A flat torsion spring lies round a printed arbor beside a wheel, and at the moment nothing stops it walking off into the wheel. Design what retains it.

Heights start at the arbor's end face and point to the wheel. The arbor is 21.6 mm across, with two 1.3 mm pilot holes at ±8.2 mm from its centre. In its middle a 10.8 mm bearing boss rises to 1.8 mm, topped by a 9.2 mm bearing flange.

The coil is 1.3 mm wire, 27.3 mm over the outside, and stands up to 1.5 mm above the arbor's end. Tightly wound, its inside shrinks to 22.7 mm. It pulls sideways with up to 7 N. The wheel's rollers sweep past at 3.0 mm. The recess round the coil is 28.6 mm wide.

Two of these go in each robot, 60 a year.

There is 1.5 mm between the top of the coil and the rollers, and the cap has to fit in it. Its flange is 0.8 mm thick and lies from 1.8 to 2.6 mm. That leaves 0.3 mm to the wire and 0.4 mm to the rollers. At 29.6 mm across, it covers the coil and overlaps the recess.

The last turn stands above the arbor, so the cap carries a hub of the same 21.6 mm diameter, 1.8 mm long, that lengthens it. The wound coil still clears it by 0.55 mm all round. An 11.1 mm hole fits over the bearing boss and centres the cap.

Two 1.7 mm screws hold it. Their heads sink 1.5 mm, because nothing may stand up towards the wheel; 1.1 mm of material stays under them.

The loads are a few newtons, so PA12 is enough. It is printed in nylon powder, flange down.

The model, in CadQuery:

```python
"""Spring cap. Lengthens the spring's arbor, and its flange keeps the coil off the wheel.

z points to the wheel, from the flange's underside; the arbor's end face is at z = -1.8."""

import cadquery as cq

LEAD_IN = 0.4
ARBOR_D = 21.6
CAP_D, CAP_T, CAP_HUB_L, CAP_PILOT = 29.6, 0.8, 1.8, 10.8  # flange's diameter and thickness, hub's length, and diameter of the bearing boss
CAP_APART, CAP_SINK = 16.4, (3.6, 1.5)
SMALL_CLEAR = 2

hole, r = CAP_PILOT / 2 + 0.15, ARBOR_D / 2
cap = (
    cq.Workplane("XZ")
    .polyline([(hole, -CAP_HUB_L), (r - LEAD_IN, -CAP_HUB_L), (r, LEAD_IN - CAP_HUB_L), (r, 0), (CAP_D / 2, 0), (CAP_D / 2, CAP_T), (hole, CAP_T)])
    .close()
    .revolve(360, (0, 0, 0), (0, 1, 0))
    .faces(">Z")
    .workplane(origin=(0, 0, CAP_T))
    .pushPoints([(way * CAP_APART / 2, 0) for way in (-1, 1)])
    .cboreHole(SMALL_CLEAR, *CAP_SINK)
)

result = cap
```
